This panel closes the upper back of a robot's tail and carries what people reach from behind: two emergency stops, a charging socket and a warning lamp, all for 22.3 mm holes, and an air filter with a 256 mm square frame, a 224 mm cut-out and screws 240 mm apart each way. From the middle of its lower edge, it leans forward by 10° between side skins with inner faces at ±243 mm, up to a roof sheet 386 mm higher; M4 screws enter from below and from above at ±180 mm, 16 mm in from the outer face. Roof and side skins are one cover, let down from above; the sills along its lower edges reach in to ±220 mm, end 77 mm ahead of the panel's lower edge and pass the panel's top flange on the way. The stops must be easy to hit, the chiller's air inlet needs the filter centred 146 mm up the slope, and it stands in rain; 50 a year.

The filter takes up the lower part of the face, with its frame ending 274 mm up the slope. All four 22.3 mm holes therefore go in one row at 330 mm. The stops are at ±170 mm, near the corners where a hand finds them first. Socket and lamp sit at 55 mm on either side of the middle.

The panel is 2 mm 5052, laser-cut, bent and powder-coated, and 485.6 mm wide to slip between the side skins. Flanges of 25 mm at bottom and top stiffen the sheet round its large cut-out and take the screws. The upper one stops at ±213 mm to clear the cover's sills, and the lower one is cut to match. Notches from there to the panel's sides would also take 5 mm off the face and leave a slit of 30 x 5 mm in each of the four corners, under the roof and at the lower edge, where rain gets in. Each notch in the face is therefore only a bend relief beside the flange, 3 mm wide and 5 mm deep, and a dab of silicone fills it after coating. Beyond the reliefs, the face reaches up to 1 mm below the roof, with its upper corners rounded to 3 mm to clear the cover's bends, and down to 1 mm above the lower edge.

All eight M4 points are 5.4 mm holes for clinch nuts: four in the flanges and four round the filter. Roof and filter can then be removed without reaching inside.

The part in CadQuery (millimetres):

```python
"""Back panel, in the robot's coordinates: the middle of its lower edge lies at (0, 1280, 520), on the belt line; y runs rearward and z up."""

import math
import cadquery as cq

SKIN = 2
BELT_Z = 520
FLANGE = 25
TAIL_HALF, TAIL_Z, TAIL_END, TAIL_LEAN = 245, 908, 1280, 10  # the end is taken at the belt line
FILTER, FILTER_CUT, FILTER_V = 256, 224, 146  # the chiller's air inlet in the back panel
PLAY = 0.2
SEAM = 1
RELIEF, CORNER_R = 3, 3  # the bend reliefs' width; the face's upper corners
DECK_Z = BELT_Z - SKIN
FLOOR_HALF = 215
SIDES = (1, -1)
CLINCH_HOLE = 5.4


def tail_y(z):
    return TAIL_END - (z - BELT_Z) * math.tan(math.radians(TAIL_LEAN))


LEAN = math.radians(TAIL_LEAN)
BACK = cq.Plane(origin=(0, TAIL_END, BELT_Z), xDir=(-1, 0, 0), normal=(0, math.cos(LEAN), math.sin(LEAN)))  # the tail's back: y up the slope, z outward
STOP_BUTTONS = [(-170, 330), (170, 330)]
CHARGE_SOCKET = (55, 330)
WARNING_LAMP = (-55, 330)
FILTER_HOLES = [(u * (FILTER / 2 - 8), FILTER_V + v * (FILTER / 2 - 8)) for u in SIDES for v in SIDES]


def edges_at(*points):
    """The edges along x whose middles lie at two (y, z) points."""
    a, b = (cq.selectors.NearestToPointSelector((0, y, z)) for y, z in points)
    return a + b


def leaning_panel(low, high, half):
    """A part of the tail's back, with a flange turned in at the bottom and at the top."""
    outside = [(tail_y(low), low), (tail_y(high), high)]
    inside = [(tail_y(z) - SKIN / math.cos(LEAN), z) for z in (high - SKIN, low + SKIN)]
    section = [
        (tail_y(low) - FLANGE, low),
        *outside,
        (tail_y(high) - FLANGE, high),
        (tail_y(high) - FLANGE, high - SKIN),
        *inside,
        (tail_y(low) - FLANGE, low + SKIN),
    ]
    return (
        cq.Workplane("YZ")
        .workplane(offset=-half)
        .polyline(section)
        .close()
        .extrude(2 * half)
        .edges(edges_at(*inside))
        .fillet(SKIN)
        .edges(edges_at(*outside))
        .fillet(2 * SKIN)
    )


flange_half = FLOOR_HALF - 2
inner, outer = flange_half + RELIEF, TAIL_HALF - SKIN - PLAY
height = (TAIL_Z - SKIN - BELT_Z) / math.cos(LEAN)

# beyond the bend reliefs the face runs flat into its corners, to keep rain out
face = (
    cq.Workplane(BACK)
    .center(0, height / 2)
    .rect(2 * outer, height - 2 * 5)
    .extrude(-SKIN)
)
wings = (
    cq.Workplane(BACK)
    .center(0, height / 2)
    .pushPoints([(s * (inner + outer) / 2, 0) for s in SIDES])
    .rect(outer - inner, height - 2 * SEAM)
    .extrude(-SKIN)
)
face = face.union(wings).faces("<X or >X").edges(">Z").fillet(CORNER_R)

panel = leaning_panel(BELT_Z, TAIL_Z - SKIN, flange_half).union(face)

# IEC 60947-5-1 holes
panel = panel.cut(
    cq.Workplane(BACK)
    .pushPoints([*STOP_BUTTONS, CHARGE_SOCKET, WARNING_LAMP])
    .circle(22.3 / 2)
    .extrude(-3)
)

# clinch holes: the lower flange, the upper flange and the filter
panel = panel.cut(
    cq.Workplane("XY", origin=(0, TAIL_END - 16, DECK_Z))
    .pushPoints([(-180, 0), (180, 0)])
    .circle(CLINCH_HOLE / 2)
    .extrude(5)
)
panel = panel.cut(
    cq.Workplane("XY", origin=(0, tail_y(TAIL_Z) - 16, TAIL_Z))
    .pushPoints([(-180, 0), (180, 0)])
    .circle(CLINCH_HOLE / 2)
    .extrude(-5)
)
panel = panel.cut(
    cq.Workplane(BACK)
    .pushPoints(FILTER_HOLES)
    .circle(CLINCH_HOLE / 2)
    .extrude(-3)
)

# the air inlet
inlet = cq.Sketch().rect(FILTER_CUT, FILTER_CUT).vertices().fillet(4).reset()
panel = panel.cut(cq.Workplane(BACK).center(0, FILTER_V).placeSketch(inlet).extrude(-3))

result = panel
```
